Lower half of a toy quadcopter's body; 100,000 a year. Datum: craft centre at the joint, nose to −y; mm.
- Upper half: spigots 3.4 across, 1.5 long, at (±62.2, ±59.7), (±31, 0), (0, −36), (0, 52), each with a 1.7 screw from below; a 1.4 screw 14.3 outboard of each rotor.
- Rotors: (±77, ±78), arms 51° from x. A drive's two forks, 3.4 wide, stand 11.8 to 13.3 beside the axis, at z −4.2; crash load 50 N each. Its gear, 22.6 across, needs air.
- Inboard of each rotor: lamp 18 × 5.8 at 29 to 47, seat z −7.8, screw at 50.5; leg peg 3.2 at 62, screw at 70, seat z −17; front legs turned 10° about it toward x.
- Battery hatch: 28 wide, y −15 to 36, z −18; door neck 20 wide, to y −26. Tray screws (±17.5, 2.5), seat z −8. Switch 8.5 × 3.7, y 41.6.

Everything here hangs from one thin skin that has to survive crashes, so I mould it in polypropylene, 0.7 mm thick, parted at the joint. Walls, bosses and wells taper so that it draws straight.

The sockets leave the spigots 0.2 mm a side, which absorbs unequal shrinkage over the long arms. A lip of 0.35 × 0.7 mm round the rim then lines up the skins.

Each fork stands on a solid ledge that rises from the pod's floor. It bears on about 4 mm², so 50 N gives 13 MPa. A 0.9 mm key on the ledge keeps the drive from shifting. Six 6.5 mm holes in each pod floor let air in to the gear.

A rib across each leg screw's boss leads its pull into the sides of the pad. The switch drops into a pocket with a bevelled mouth. A notched rib across each arm keeps the wires in the middle, away from the closing seam.

The model, in CadQuery:

```python
"""Lower shell. Heights are counted from the floor under the legs, so the brief's z = 0 is z = 73 here.

The features of an arm stand in the arm's frame: origin under the rotor, x outward along the arm.
"""

import math
import cadquery as cq

ROTOR_X, ROTOR_Y = 77, 78
ARM_ANGLE = 51  # of each arm, from the x axis
SEAM = 73  # where the two shells meet
WALL = 0.7  # of the polypropylene shells
DRAFT = 1
CORNERS = {"front left": (1, -1), "front right": (-1, -1), "rear right": (-1, 1), "rear left": (1, 1)}
ARMS = [cq.Location((sx * ROTOR_X, sy * ROTOR_Y, 0), (0, 0, 1), sy * (ARM_ANGLE if sx > 0 else 180 - ARM_ANGLE)) for sx, sy in CORNERS.values()]
WING_HALF = [(0, 4, 37, 56, 83, 2.6), (7, 5, 38, 56, 83, 2.6), (16, 7, 42.5, 56.5, 82.5, 2.6), (27, 14, 50, 58, 82, 2.6), (36, 25, 56, 59.5, 81, 2.6),
             (47, 37.5, 63.5, 62, 80, 2.6), (56, 47.5, 70.5, 63.5, 79.5, 2.6), (66, 56, 78.5, 63.7, 79.3, 2.6), (77, 65, 87, 63.7, 79.3, 2.6)]
WING = [(-y, *rest) for y, *rest in WING_HALF[:0:-1]] + WING_HALF  # the two arms of one side, from pod to pod
WING_ROOM, HULL_ROOM = 0.12, 0.1  # the room inside is so much fuller for each mm of wall, which keeps the wall even
HULL = [(-45, 19.5, 64.5, 86, 2.2), (-24, 24.5, 62, 93.8, 2.2), (-13, 26.5, 61, 96.6, 2.2), (0, 27.5, 61, 97, 2.2), (16, 27.5, 61, 92.5, 2.4),
        (29, 25.5, 61, 87.5, 2.9), (39, 22.5, 62, 84.5, 3.8), (48, 20, 63, 82.3, 5)]
NOSE, TRANSOM, TRANSOM_LEAN = 17, 46.8, 4  # the length of the nose's dome, and the flat rear face
BACK = [(-18, 14, 68, 91.5, 3.2), (-5, 17, 68, 96.3, 3.4), (7, 17.7, 68, 97.6, 3.6), (19, 16.3, 68, 95.8, 3.5), (32, 12.8, 68, 91.7, 3.1), (45, 8.5, 68, 87, 2.8), (60, 5, 69, 83, 2.6)]
TAIL_CONE = 5  # the back rises out of the canopy and ends as the tail cone
POD_R, POD_LOW, POD_LEAN, POD_EDGE = 14.8, 63, 3.5, 1.3
LUG_X = 14.3
LUG_R = 2.5
BELLY, BELLY_WIDE, BELLY_FRONT, BELLY_REAR, BELLY_CORNER, BELLY_EDGE, BELLY_LEAN = 55, 36, -26, 45, 4, 1.3, 3
LEG = [(0, 6.6, -35, -20), (4, 6.2, -36, -21), (8, 5.4, -37.5, -23.5), (12, 4.4, -39.5, -27.5), (17, 4, -42, -31.5), (27, 4, -49, -38.5), (41, 4.3, -60, -47), (56, 4.9, -75, -57)]
LEG_TOP = LEG[-1][0]
LEG_PAD_WALL = 0.8
LEG_SCREW_X, LEG_PEG_X, LEG_PEG_D, LEG_PEG_HIGH = -70, -62, 3.2, 2.5
LEG_SPLAY = 10  # the front legs are turned out about their screws
LEG_SEATS = [arm * cq.Location((LEG_SCREW_X, 0, 0), (0, 0, 1), sx * LEG_SPLAY * (sy < 0)) * cq.Location((-LEG_SCREW_X, 0, 0)) for arm, (sx, sy) in zip(ARMS, CORNERS.values())]
SCREWS = {1.7: (3.2, 1.4, 3.5, 1.9, 1.3), 1.4: (2.7, 1.15, 3.0, 1.6, 1.1), 1.2: (2.3, 1.0, 2.6, 1.3, 1.0)}
NECK_X = -23.5
SHELL_SCREWS = [*((arm * cq.Location((NECK_X, 0, 0))).toTuple()[0][:2] for arm in ARMS), (31, 0), (-31, 0), (0, -36), (0, 52)]
BOSS_R, SHELL_SEAT, LUG_SEAT = 1.8, SEAM - 2.5, SEAM - 1.1
LEAD_IN = 0.3
SPIGOT_R, SPIGOT, SPIGOT_PLAY, SOCKET_R = 1.7, 1.5, 0.2, 2.6  # the play takes 0.2% of unequal shrinkage at the neck screws
SKIRT, LIP_PLAY, LIP_THICK, LIP_HIGH = 0.4, 0.1, 0.35, 0.7  # the lower shell's lip stands inside the upper shell's skirt
RIM_WALL = SKIRT + LIP_PLAY + LIP_THICK
CARRIER_LOW = 68.8
FORK_WIDE = 3.4
KEY_R, KEY_THICK, KEY_HIGH, LEDGE_R = 12.3, 0.9, 2.5, 11.8  # the seats of the drive's forks in the pod
VENT_D, VENT_R, VENTS = 6.5, 7.7, 6  # under the gear; the floor between them holds the shaft up while its propeller is off
LENS_IN = -47
LENS_OUT = -29
LENS_HALF = 2.9
LENS_SEAT = 65.2
LIGHT_SCREW_X = -50.5
COMB_X, COMB_GAP, COMB_LOW, COMB_TOP = -55.8, 2.2, 68, 70.5  # a rib that keeps the wires in the middle of the arm
FLOOR = BELLY + WALL
BAY_ROOF = 65
BAY_FRONT = -19.8
PAD_THICK = 4
PAD_SQUEEZE = 1.2
CELL_FRONT = BAY_FRONT + PAD_THICK - PAD_SQUEEZE
HINGE_HALF = 10
HATCH_HALF = 14
HATCH_FRONT = CELL_FRONT + 2
HATCH_REAR = 36
NOTCH_TOP = 60.6
BARS_Y = (-14, 2.5, 19)
EAR_X = 17.5
SWITCH_Y = 41.6
SWITCH_L = 8.5
SWITCH_W = 3.7
SWITCH_TRAVEL = 2
POCKET_HIGH = 2.5
POCKET_WALL = 0.9
ALONG_Y = cq.Location((0, 0, 0), (0, 0, 1), 90)
PAST = 0.3  # a room reaches so far past the rim of its shell


def tan(degrees):
    return math.tan(math.radians(degrees))


def polar(radius, degrees):
    return radius * math.cos(math.radians(degrees)), radius * math.sin(math.radians(degrees))


def group(solids):
    """Several solids on one stack, to be joined or cut together."""
    return cq.Workplane("XY").newObject(solids)


def section(x, y0, y1, z0, _, n, mid, slope):
    """Half an outline across X, below mid. n: 2 is an ellipse, 3 is fuller. It leans in by slope, the draft."""
    y, half, high = (y0 + y1) / 2, (y1 - y0) / 2, z0 - mid
    lean = min(slope * abs(high), 0.6 * half)
    turns = [k * math.pi / 400 for k in range(401)]
    rise = [math.sin(t) ** (2 / n) if 0 < k < 400 else 0 for k, t in enumerate(turns)]
    fine = [cq.Vector(x, y + (half - lean * r) * math.copysign(abs(math.cos(t)) ** (2 / n), math.cos(t)), mid + high * r) for t, r in zip(turns, rise)]
    run = [0]
    for a, b in zip(fine, fine[1:]):
        run.append(run[-1] + (b - a).Length)
    points = [fine[0]]
    for k in range(1, 12):
        s = run[-1] * k / 12
        i = sum(r <= s for r in run) - 1
        points.append(fine[i] + (fine[i + 1] - fine[i]) * ((s - run[i]) / (run[i + 1] - run[i])))
    points.append(fine[-1])
    ways = [cq.Vector(0, -lean, way * high).normalized() * (run[-1] / 12) for way in (1, -1)]
    curve = cq.Edge.makeSpline(points, tangents=ways, parameters=list(range(13)), scale=False)
    return cq.Wire.assembleEdges([curve, cq.Edge.makeLine(cq.Vector(x, y0, mid), cq.Vector(x, y1, mid))])


def dome(first, second, depth):
    """Rows that close the end at first, over depth."""
    out = []
    for f in (min(0.2, 2.4 / (first[2] - first[1])), 0.3, 0.4, 0.5, 0.6, 0.7, 0.8, 0.87, 0.93, 0.97, 0.99, 1):
        along = depth * (1 - math.sqrt(1 - f * f)) / (second[0] - first[0])
        x, y0, y1, z0, z1, n, mid = (a + (b - a) * along for a, b in zip(first, second))
        out.append((x, y0 * f, y1 * f, mid + (z0 - mid) * f, mid + (z1 - mid) * f, n, mid))
    return out


def even(rows, count):
    """So many rows at even steps, on curves that pass through the given ones and never overshoot them."""
    steps = [math.hypot(b[0] - a[0], max(abs(v - u) for u, v in zip(a[1:5], b[1:5]))) for a, b in zip(rows, rows[1:])]
    rates = [[(v - u) / h for u, v in zip(a, b)] for a, b, h in zip(rows, rows[1:], steps)]
    slopes = [rates[0], *([2 * p * q / (p + q) if p * q > 0 else 0 for p, q in zip(a, b)] for a, b in zip(rates, rates[1:])), rates[-1]]
    out = []
    for i in range(count):
        s, k = i * sum(steps) / (count - 1), 0
        while k < len(steps) - 1 and s > steps[k]:
            s, k = s - steps[k], k + 1
        t, h = s / steps[k], steps[k]
        out.append([(1 + 2 * t) * (1 - t) ** 2 * a + t * (1 - t) ** 2 * h * p + t * t * (3 - 2 * t) * b + t * t * (t - 1) * h * q for a, b, p, q in zip(rows[k], rows[k + 1], slopes[k], slopes[k + 1])])
    return out


def body(rows, wall, count, start=None, end=None, draft=2):
    """The lower half of a smooth solid through rows (x, y0, y1, z0, z1, n, mid); with wall, the room inside it. start, end: the depth of a dome there."""
    def steep(rows, k, i):
        a, b = rows[max(k - 1, 0)], rows[min(k + 1, len(rows) - 1)]
        return min(math.hypot(1, (b[i] - a[i]) / (b[0] - a[0])), 4)

    rows = [(r[0], *(r[i] + wall * steep(rows, k, i) * (1 if i % 2 else -1) for i in range(1, 5)), r[5], r[6] + PAST * bool(wall)) for k, r in enumerate(rows)]
    for way, how in ((1, start), (-1, end)):
        first, *rest = rows[::way]
        first = (first[0] + way * (wall if how else -PAST * bool(wall)), *first[1:])
        rows = ((dome(first, rest[0], way * (how - wall)) if how else [first]) + rest)[::way]
    rows = even(rows, count)
    return cq.Solid.makeLoft([section(*r, tan(draft) * max(steep(rows, k, 1), steep(rows, k, 2))).moved(ALONG_Y) for k, r in enumerate(rows)])


def centred(rows, wall):
    """Rows of a body on the middle line; an elliptic section needs no fuller room."""
    return [(y, -half, half, low, top, n + HULL_ROOM * wall * (n - 2), SEAM) for y, half, low, top, n in rows]


def turned(points, at=(0, 0)):
    """A solid of revolution about an upright axis, from (radius, height) corners."""
    solid = cq.Workplane("XZ").polyline(points).close().revolve(360, (0, 0, 0), (0, 1, 0)).solids().val()
    return solid.moved(cq.Location((*at, 0), (0, 0, 1), 97))


def post(radius, tip, foot, at=(0, 0), draft=DRAFT):
    """A round post or core pin: radius at the height tip, and wider by its draft toward foot."""
    return turned([(0, tip), (radius, tip), (radius + abs(foot - tip) * tan(draft), foot), (0, foot)], at)


def block(x0, x1, y0, y1, tip, foot, draft=DRAFT, corner=0.0):
    """A rib or pocket: x0 to x1 and y0 to y1 at the height tip, and wider by its draft toward foot."""
    high = abs(foot - tip)
    more = high * tan(draft)
    outline = cq.Sketch().rect(x1 - x0 + 2 * more, y1 - y0 + 2 * more)
    if corner:
        outline = outline.vertices().fillet(corner + more).reset()
    solid = cq.Workplane("XY").placeSketch(outline).extrude(high, taper=draft).solids().val()
    return solid.moved(cq.Location(((x0 + x1) / 2, (y0 + y1) / 2, foot), (1, 0, 0), 180 if tip < foot else 0))


def on_arms(*solids):
    return [solid.moved(arm) for arm in ARMS for solid in solids]


def pod(wall):
    """The lower half of the drum that holds a gear, from the seam down."""
    rim, end, radius = SEAM + PAST * bool(wall), POD_LOW + wall, POD_R - wall
    drum = turned([(0, rim), (radius, rim), (radius - abs(end - rim) * tan(POD_LEAN), end), (0, end)])
    return cq.Workplane(obj=drum).faces("<Z").edges().fillet(POD_EDGE - wall).val()


def belly(wall):
    top = SEAM + PAST * bool(wall)
    box = block(wall - BELLY_WIDE / 2, BELLY_WIDE / 2 - wall, BELLY_FRONT + wall, BELLY_REAR - wall, BELLY + wall, top, BELLY_LEAN, BELLY_CORNER - wall)
    return cq.Workplane(obj=box).faces("<Z").edges().fillet(BELLY_EDGE - wall)


def leg_pad(wall):
    """The flat under an arm that carries on the outline of the leg."""
    _, half, inner, outer = LEG[-1]
    return block(inner + wall, outer - 0.5 - wall, wall - half, half - wall, LEG_TOP + wall, LEG_TOP + 9, 6, 3 - wall)


def main_bodies(wall):
    """The lower halves of hull, wings, back and pods; with wall, the rooms inside them."""
    wing = body([(*sizes, n + WING_ROOM * wall, SEAM) for *sizes, n in WING], wall, 33)
    behind = cq.Workplane(cq.Plane((0, TRANSOM - wall, SEAM), (1, 0, 0), (0, 1, -tan(TRANSOM_LEAN)))).rect(100, 100).extrude(20)
    hull = cq.Workplane(obj=body(centred(HULL, wall), wall, 33, start=NOSE)).cut(behind).val()
    wings = [wing, wing.moved(cq.Location((0, 0, 0), (0, 0, 1), 180))]
    return hull, wings, body(centred(BACK, wall), wall, 41, end=TAIL_CONE), on_arms(pod(wall))


def hollow_form(wall):
    """The lower half of the airframe as one solid; with wall, the room inside it."""
    hull, wings, back, pods = main_bodies(wall)
    pad = leg_pad(wall * LEG_PAD_WALL / WALL)
    return (
        cq.Workplane(obj=hull)
        .union(group(wings))
        .union(back)
        .union(belly(wall))
        .union(group(pods + [pad.moved(seat) for seat in LEG_SEATS]))
    )


def seam_outline(wall):
    """The airframe's plan at the seam, so far inside its skin."""
    hull, wings, back, pods = main_bodies(wall)
    rims = [max(solid.Faces(), key=lambda face: face.Center().z).outerWire() for solid in (hull, back, *wings, *pods)]
    down = cq.Location((0, 0, -SEAM - PAST * bool(wall)))
    around = cq.Face.makePlane(4 * ROTOR_Y, 4 * ROTOR_X).cut(*(cq.Face.makeFromWires(rim.moved(down)) for rim in rims)).clean()
    return cq.Face.makeFromWires(around.Faces()[0].innerWires()[0])


def seam_band(outline, low, top):
    return cq.Solid.extrudeLinear(outline.moved(cq.Location((0, 0, low))), cq.Vector(0, 0, top - low))


def pin(diameter, low, top, at=(0, 0)):
    return cq.Solid.makeCylinder(diameter / 2, top - low, cq.Vector(*at, low))


def seat_for(radius, floor, mouth, at=(0, 0)):
    """A round hole whose mouth is chamfered; it runs on past the mouth."""
    out = math.copysign(LEAD_IN, mouth - floor)
    return turned([(0, floor), (radius, floor), (radius, mouth - out), (radius + 1.5 * LEAD_IN, mouth + out / 2), (0, mouth + out / 2)], at)


def lens_block(more, tip, foot, draft=DRAFT):
    return block(LENS_IN - more, LENS_OUT + more, -LENS_HALF - more, LENS_HALF + more, tip, foot, draft, LENS_HALF + more - 0.3)


def vent_places():
    return [polar(VENT_R, (k + 0.5) * 360 / VENTS) for k in range(VENTS)]


def screw_well(size, seat, low, at):
    """A counterbore from below, with the clearance hole above its seat."""
    _, _, bore, clear, _ = SCREWS[size]
    return turned([(0, low), (bore / 2 + (seat - low) * tan(0.6), low), (bore / 2, seat), (clear / 2, seat), (clear / 2, SEAM + 1), (0, SEAM + 1)], at)


def tray_screws():
    return [(side * EAR_X, BARS_Y[1]) for side in (1, -1)]


def hinge_notch(rear):
    """The door's neck swings through this notch in the front edge of the belly; it also lets air in to the cell and the board."""
    return block(-HINGE_HALF - 0.2, HINGE_HALF + 0.2, BELLY_FRONT - 2, rear, NOTCH_TOP, BELLY - 1)


def switch_block(more, tip, foot, draft=DRAFT):
    return block(-SWITCH_L / 2 - more, SWITCH_L / 2 + more, SWITCH_Y - SWITCH_W / 2 - more, SWITCH_Y + SWITCH_W / 2 + more, tip, foot, draft)


def make_lower_shell():
    under = BELLY - 1
    key = block(KEY_R, POD_R + 1, -KEY_THICK / 2, KEY_THICK / 2, CARRIER_LOW + KEY_HIGH, CARRIER_LOW - 1)
    key = cq.Workplane(obj=key).faces(">Z").edges().chamfer(LEAD_IN).val()
    fork_seat = block(LEDGE_R, POD_R, -FORK_WIDE / 2, FORK_WIDE / 2, CARRIER_LOW, POD_LOW).fuse(key).clean()
    seats = [fork_seat.moved(cq.Location((0, 0, 0), (0, 0, 1), turn)) for turn in (90, -90)]
    rim = FLOOR + POCKET_HIGH
    switch_room = switch_block(0.1, FLOOR - 0.1, rim + 1, 0.6).fuse(switch_block(0.05, rim - 0.6, rim + 0.1, 35)).clean()
    pocket = switch_block(0.1 + POCKET_WALL, rim, under).cut(switch_room).clean()
    curb = lens_block(0.1 + WALL, LENS_SEAT, under).fuse(post(BOSS_R - 0.3, LENS_SEAT, under, (LIGHT_SCREW_X, 0)), block(LIGHT_SCREW_X, LENS_IN, -0.9, 0.9, LENS_SEAT, under)).clean()
    comb = block(COMB_X - 0.35, COMB_X + 0.35, -16, 16, COMB_TOP, under, 0.5).cut(block(COMB_X - 2, COMB_X + 2, -COMB_GAP, COMB_GAP, COMB_LOW, SEAM, 8)).clean()
    leg_rib = block(LEG_SCREW_X - 0.4, LEG_SCREW_X + 0.4, -8, 8, LEG_TOP + 5, under, 0.6)  # leads the screw's pull into the sides of the pad
    leg_bosses = [post(BOSS_R, LEG_TOP + 5.5, under, (LEG_SCREW_X, 0)).fuse(leg_rib).clean(), post(LEG_PEG_D / 2 + WALL, LEG_TOP + LEG_PEG_HIGH, under, (LEG_PEG_X, 0))]

    inside = seam_outline(RIM_WALL)
    standing = (
        [pocket]
        + [post(SOCKET_R, SEAM, under, at, 0.6) for at in SHELL_SCREWS]
        + [post(BOSS_R, BAY_ROOF, under, at, 0.6) for at in tray_screws()]
        + on_arms(post(LUG_R - 0.2, SEAM + 1, POD_LOW - 1, (LUG_X, 0), 0.6), *seats, curb, comb)
        + [boss.moved(seat) for seat in LEG_SEATS for boss in leg_bosses]
    )
    room = (
        hollow_form(WALL)
        .intersect(seam_band(inside, under, SEAM + 1))
        .union(seam_band(inside, SEAM + PAST, SEAM + 2 * LIP_HIGH))
        .cut(group(standing))
    )

    lip = seam_band(seam_outline(SKIRT + LIP_PLAY), SEAM, SEAM + LIP_HIGH).cut(*on_arms(pin(2 * LUG_R + 0.4, SEAM - 1, SEAM + 2, (LUG_X, 0)))).clean()
    wells = [screw_well(1.7, SHELL_SEAT, under, at).fuse(seat_for(SPIGOT_R + SPIGOT_PLAY, SEAM - SPIGOT, SEAM, at)).clean() for at in SHELL_SCREWS]
    arm_holes = [screw_well(1.4, LUG_SEAT, POD_LOW - 1, (LUG_X, 0)), lens_block(0.1, LENS_SEAT + 1, under, 0.6), pin(SCREWS[1.4][4], LENS_SEAT - 3.8, LENS_SEAT + 1, (LIGHT_SCREW_X, 0)),
                 *(pin(VENT_D, POD_LOW - 1, POD_LOW + WALL + 0.2, at) for at in vent_places())]
    leg_holes = [pin(SCREWS[1.7][4], under, LEG_TOP + 6, (LEG_SCREW_X, 0)), pin(LEG_PEG_D + 0.1, under, LEG_TOP + 3, (LEG_PEG_X, 0))]
    holes = (
        wells
        + on_arms(*arm_holes)
        + [hole.moved(seat) for seat in LEG_SEATS for hole in leg_holes]
        + [pin(SCREWS[1.7][4], BAY_ROOF - 5, BAY_ROOF + 1, at) for at in tray_screws()]
    )
    through = FLOOR + 0.1 - under
    hatch = cq.Workplane("XY", origin=(0, (HATCH_FRONT + HATCH_REAR) / 2, under)).rect(2 * HATCH_HALF, HATCH_REAR - HATCH_FRONT).extrude(through)
    switch_slot = cq.Workplane("XY", origin=(0, SWITCH_Y, under)).rect(SWITCH_TRAVEL + 3, 2.5).extrude(through).edges("|Z").fillet(0.4)
    return (
        hollow_form(0)
        .union(group(on_arms(post(LUG_R - 0.15, POD_LOW + 1.5, SEAM, (LUG_X, 0)))))
        .union(group([lip]))
        .cut(room)
        .cut(group(holes))
        .cut(hatch)
        .cut(switch_slot)
        .cut(hinge_notch(HATCH_FRONT + 1))
    )


result = make_lower_shell()
```
